It turns a micro servo's horn, 90 degrees each way under control and 95 to the stops, with 0.206 N m at stall. Datum: axis at the wheel's underside, z up.
- Driven 21:7 by a PA6-GF30 pinion 5.8 mm toward +y: 7 teeth, module 0.4, 20 degrees, shift 0.5, tip 3.88, z -0.3 to 3.6. Backlash 0.03.
- Below: a 1.2 mm sensor shaft ends at z 3.0 and must turn without play; it is also the gear's lower support. Its flat faces +y, 0.3 from the axis, over the last 1.65 mm, with a ramp below.
- Above: a 4.87 mm bearing bore from z 4.8 to 5.7, in a roof with its underside at z 4.8.
- Stops under that roof reach down to z 3.9 and in to 3.07 mm from the axis; they allow for a 2 mm wide stop at -y.
- Horn: 20-tooth spline, 4.6 over tips, 4.15 at roots, one tooth at -4 degrees from +x, z 5.8 to 8.5. A 1.7 mm screw reaches z 4.3.

Wheel, stop, journal and spline are one piece, so the torque never crosses a joint on its way to the horn. The sensor shaft carries no drive torque; it follows, and steadies the gear from below. PBT-GF30 carries the 47 N at the teeth and differs from the nylon pinion; injection moulding forms all of it in one shot.

The wheel has 21 teeth and a 3.6 mm face. A ring groove from below, 2.4 mm deep, leaves rim and hub each about 1 mm thick there, so that the teeth sink less.

The shaft's socket is keyed by the flat and grips by three small beads. A ramp turns the shaft into line as the gear goes on.

A 5.8 mm collar stops 0.2 mm under the roof. Its lug reaches out 4.55 mm to the stops, and its flat end takes the gate. The journal is 4.8 mm. A 1.45 mm pilot lets the horn screw form its thread, and 0.8 mm of solid separates it from the shaft's socket.

The model, in CadQuery:

```python
"""Output gear. Origin: the wheel's underside."""

import math
import cadquery as cq

CASE_H = 25
COVER_H, MIDDLE_H = 4.9, 10.3
SEAM_Z = COVER_H + MIDDLE_H
DECK_SINK = 0.6
DECK_Z = SEAM_Z - DECK_SINK
EDGE_R = 0.3
WALL = 0.9
LEAD_IN, SMALL_LEAD_IN = 0.3, 0.15  # the lead-ins of small bores and shafts are LEAD_IN long and SMALL_LEAD_IN wide
MOTOR_CENTRES, CENTRES, PRESSURE_ANGLE = 5.6, 5.8, 20
MESHES = [  # module, pinion, wheel, centres, shift, pinion_d, wheel_d, face
    (0.2, 9, 47, MOTOR_CENTRES, 0.5, 2.36, 9.6, 0.7),
    (0.25, 9, 37, CENTRES, 0.45, 2.94, 9.65, 1.2),
    (0.35, 8, 25, CENTRES, 0.3, 3.7, 9.18, 1.7),
    (0.4, 7, 21, CENTRES, 0.5, 3.88, 9.28, 3.6),
]
TIP_CLEARANCE, ROOT_ARC = 0.27, 0.3  # in modules
BACKLASH = 0.03  # of each mesh
FACES = [mesh[-1] for mesh in MESHES]
DECK_GAP = 0.2
GEAR_GAP = 0.3
WHEEL_Z = [DECK_GAP + GEAR_GAP * k + sum(FACES[:k]) for k in range(4)]  # undersides above the deck
PRESS = 0.02
CRUSH, BEAD_R, BEAD_ANGLES = 0.05, 0.12, (-30, -150)  # press fits in plastic grip by beads that stand this far into the part
OUTPUT_GROOVE = (1.6, 2.7, 2.4)
JOURNAL_D = 4.8
COLLAR_D = 5.8
COLLAR_PLAY = 0.2
SPLINE_TEETH, SPLINE_D, SPLINE_ROOT_D, SPLINE_L = 20, 4.6, 4.15, 2.7  # 20-tooth micro servo spline
COLLAR_H = CASE_H - WALL - COLLAR_PLAY - DECK_Z - WHEEL_Z[3]  # above the wheel's underside
SPLINE_Z = CASE_H - DECK_Z + 0.1
LUG_W = 2
LUG_L = 4.55
HORN_ANGLE = -4
HORN_PILOT_D = 1.45
HORN_PILOT_DEPTH = 4.7
POT_SHAFT_D = 1.2
POT_SHAFT_FLAT = 0.3
POT_SOCKET_DEPTH, POT_FLAT_L, FLAT_RAMP = 3, 1.5, 0.5  # the shaft stays round where it enters the socket and is bent most


def level(z):
    return cq.Workplane("XY", origin=(0, 0, z))


def polar(radius, degrees):
    return radius * math.cos(math.radians(degrees)), radius * math.sin(math.radians(degrees))


def involute(angle):
    return math.tan(angle) - angle


def gear_outline(mesh, is_pinion, toward, z=0.0):
    """Involute teeth with round roots. A pinion points a tooth at its mate, a wheel a gap."""
    module, pinion, wheel, centres, pinion_shift, pinion_d, wheel_d, _ = MESHES[mesh]
    angle = math.radians(PRESSURE_ANGLE)
    working = math.acos(module * (pinion + wheel) / 2 * math.cos(angle) / centres)
    wheel_shift = (involute(working) - involute(angle)) * (pinion + wheel) / 2 / math.tan(angle) - pinion_shift
    teeth, shift, tip, mate = (pinion, pinion_shift, pinion_d / 2, wheel_d / 2) if is_pinion else (wheel, wheel_shift, wheel_d / 2, pinion_d / 2)
    step = 360 / teeth
    base = module * teeth / 2 * math.cos(angle)
    root = centres - mate - TIP_CLEARANCE * module
    foot = max(base, root + ROOT_ARC * module)
    thickness = math.pi / 2 + 2 * shift * math.tan(angle) - BACKLASH / 2 / module
    first, last = (math.sqrt((radius / base) ** 2 - 1) for radius in (foot, tip))
    rolls = [math.sqrt(first**2 + (last**2 - first**2) * share) for share in (0, 0.08, 0.3, 0.62, 1)]
    flank = [(base * math.hypot(1, roll), math.degrees(thickness / teeth + involute(angle) - roll + math.atan(roll))) for roll in rolls]
    start = toward if is_pinion else toward + step / 2
    outline = level(z)
    for k in range(teeth):
        middle = start + step * k
        rising = [polar(radius, middle - half) for radius, half in flank]
        falling = [polar(radius, middle + half) for radius, half in reversed(flank)]
        outline = (
            outline.spline(rising)
            .threePointArc(polar(tip, middle), falling[0])
            .spline(falling)
            .threePointArc(polar(root, middle + step / 2), polar(foot, middle + step - flank[0][1]))
        )
    return outline.close()


def spline_outline(z, angle=0.0):
    step = 360 / SPLINE_TEETH
    tooth = [(SPLINE_ROOT_D, -0.4), (SPLINE_D, -0.12), (SPLINE_D, 0.12), (SPLINE_ROOT_D, 0.4)]
    points = [polar(d / 2, angle + step * (k + share)) for k in range(SPLINE_TEETH) for d, share in tooth]
    return level(z).polyline(points).close()


def groove(inner, outer, depth):
    """A ring that cores out a wheel, open at z = 0."""
    return level(0).circle(outer).circle(inner).extrude(depth).faces(">Z").edges().fillet(EDGE_R)


def mouth(d, up=True, width=SMALL_LEAD_IN):
    """The lead-in of a hole that opens upward or downward at z = 0."""
    height = 1.5 * LEAD_IN
    if up:
        cone = cq.Solid.makeCone(d / 2 - width / 2, d / 2 + width, height, cq.Vector(0, 0, -height))
    else:
        cone = cq.Solid.makeCone(d / 2 + width, d / 2 - width / 2, height)
    return cq.Workplane(obj=cone)


def shaft_flat(top, length):
    """What the flat takes off the end of the potentiometer's shaft, with a ramp below it."""
    return (
        cq.Workplane("YZ", origin=(0, POT_SHAFT_FLAT, top))
        .polyline([(0, 0), (0, -length), (POT_SHAFT_D, -length - FLAT_RAMP * POT_SHAFT_D / (POT_SHAFT_D / 2 - POT_SHAFT_FLAT)), (POT_SHAFT_D, 0)])
        .close()
        .extrude(POT_SHAFT_D, both=True)
    )


def keyed_socket():
    """The blind socket for the potentiometer's shaft, open downward at z = 0. The flat drives, three beads grip, and the ramp turns the shaft into line."""
    beads = (
        level(0)
        .pushPoints([polar(POT_SHAFT_D / 2 - CRUSH + BEAD_R, angle) for angle in BEAD_ANGLES])
        .circle(BEAD_R)
        .extrude(POT_SOCKET_DEPTH)
    )
    flat_bead = (
        level(POT_SOCKET_DEPTH)
        .center(0, POT_SHAFT_FLAT - CRUSH + BEAD_R)
        .circle(BEAD_R)
        .extrude(-(POT_FLAT_L - LEAD_IN))
    )
    return (
        level(0)
        .circle((POT_SHAFT_D - PRESS) / 2)
        .extrude(POT_SOCKET_DEPTH)
        .cut(beads)
        .cut(shaft_flat(POT_SOCKET_DEPTH, POT_FLAT_L))
        .cut(flat_bead)
        .union(mouth(POT_SHAFT_D, up=False))
    )


shoulder = SPLINE_Z - WHEEL_Z[3]
wheel = gear_outline(3, False, 90).extrude(FACES[3]).cut(groove(*OUTPUT_GROOVE))

# thrust collar with the stop lug, journal and spline
collar = (
    level(FACES[3])
    .circle(COLLAR_D / 2)
    .extrude(COLLAR_H - FACES[3])
    .union(level(FACES[3]).center(0, -LUG_L / 2).rect(LUG_W, LUG_L).extrude(COLLAR_H - FACES[3]))
)
journal = (
    level(COLLAR_H)
    .circle(JOURNAL_D / 2)
    .extrude(shoulder - COLLAR_H)
    .faces(">Z")
    .edges()
    .chamfer(SMALL_LEAD_IN / 2)
)
spline = (
    level(shoulder)
    .circle(JOURNAL_D / 2)
    .extrude(SPLINE_L)
    .faces(">Z")
    .edges()
    .chamfer(LEAD_IN + (JOURNAL_D - SPLINE_D) / 2)
    .intersect(spline_outline(shoulder, HORN_ANGLE).extrude(SPLINE_L))
)
horn_pilot = level(shoulder + SPLINE_L).circle(HORN_PILOT_D / 2).extrude(-HORN_PILOT_DEPTH)

result = (
    wheel.union(collar)
    .union(journal)
    .union(spline)
    .cut(horn_pilot)
    .cut(mouth(HORN_PILOT_D).translate((0, 0, shoulder + SPLINE_L)))
    .cut(keyed_socket())
)
```
